A hand lever with an M12 stud locks a ground steel sleeve, 75.94 mm in diameter, that carries the worm of a rotary table, and this loose piece goes between the stud and the sleeve so that the sleeve is not marked. It is pushed up through the lever's threaded hole, drilled 10.2 mm, whose thread ends 8 mm short of the sleeve's surface. With the table level the hole's mouth points 27° below the horizontal, so the piece slides out if the lever is taken away. The lever presses with about 5 kN, the sleeve is turned a quarter turn now and then with the lever eased, oil is present, and 30 are needed a year.

Only a softer metal than the sleeve will spare its ground surface, so I use free-cutting brass, turned from bar. At 10 mm diameter the piece passes through the thread and slides in the plain end of the hole; 5 kN on it makes about 64 MPa in its body, but far more where it touches the sleeve.

It is 12 mm long. That is 4 mm more than the plain part of the hole, so the stud meets it while still in its own thread and can follow as the brass wears. Being longer than it is wide, it also does not tip and jam.

The ends are flat with 0.5 mm chamfers, and both are alike, so it cannot be put in the wrong way round. A curved end would fit the sleeve at once, but it would have to be kept from turning; a flat one need not be, but it bears on a narrow strip only. Its 9 mm face stands 0.27 mm off the round sleeve at the edges, and 5 kN flattens a strip about 1.2 mm wide, at some 460 MPa on average. There the brass, being the softer, starts to yield before the steel and the strip widens a little, but the whole face does not bed in within a few tightenings.

CAD program (OpenSCAD, mm):

```openscad
// Lock pad.

$fn = 96;

PAD_D = 10.2;
PAD_L = 12;
PAD_CHAMFER = 0.5;

pad_r = (PAD_D - 0.2) / 2;

// A half section as (radius, station) points, with its chamfers.
rotate_extrude()
    polygon([
        [0, 0],
        [pad_r - PAD_CHAMFER, 0],
        [pad_r, PAD_CHAMFER],
        [pad_r, PAD_L - PAD_CHAMFER],
        [pad_r - PAD_CHAMFER, PAD_L],
        [0, PAD_L]
    ]);
```
